A motor-tuned air capacitor in a 13.56 MHz matching network has 20 half-round aluminium plates on a turning shaft. They swing between fixed plates. This part sets the distance from one rotor plate to the next.

- Rotor and fixed plates are all 1 mm thick. Each rotor plate needs a 0.5 mm air gap to the fixed plate on either side.
- The shaft's seat is 8 mm in diameter, with one flat that keys the plates. Around it each rotor plate has a hub 12 mm across.
- The fixed plates are cut away to 8.5 mm radius from the shaft's axis.
- An M8 x 1 nut clamps plates and spacers as one stack, one spacer behind each plate.
- Voltage to the fixed plates: 173 V peak. The stack passes up to 11.8 A rms of RF current to the shaft.
- Room air is 5 to 40 °C.
- Quantity: 6,000 a year.

Between two rotor plates lie one fixed plate and two gaps, so the spacer is 1 + 2 × 0.5 = 2 mm long.

That length is the size to hold. Nineteen spacers stand ahead of the last plate. If each were 0.01 mm too long and the first plate centred, the last would sit 0.19 mm off centre in a 0.5 mm gap. I therefore turn the rings from bar and face them to length. Rings punched from 2 mm sheet would take on the sheet's own thickness error, 19 times over.

The outside is 12 mm, like the plates' hubs. A larger ring would overhang the hub on the side without a blade. At 12 mm it stays 2.5 mm from the fixed plates, five times the working gap.

The bore is 8.1 mm, so the ring slides over the 8 mm seat. It is plain and round, because only the plates have to be keyed. This leaves a clamped face of π/4 × (12² − 8.1²) = 62 mm².

Aluminium 6061 conducts well and puts no second metal against the aluminium plates.

The model, in OpenSCAD:

```openscad
// Load rotor spacer.

$fn = 96;

eps = 0.01;

GAP = 0.5;
BLADE_T = 1;
SPACER_L = BLADE_T + 2 * GAP;
HUB_D = 12;
SEAT_PLAY = 0.1;
SEAT_D = 8;

module sleeve(outside, bore, length) {
    difference() {
        cylinder(d = outside, h = length);
        translate([0, 0, -eps])
            cylinder(d = bore, h = length + 2 * eps);
    }
}

sleeve(HUB_D, SEAT_D + SEAT_PLAY, SPACER_L);
```
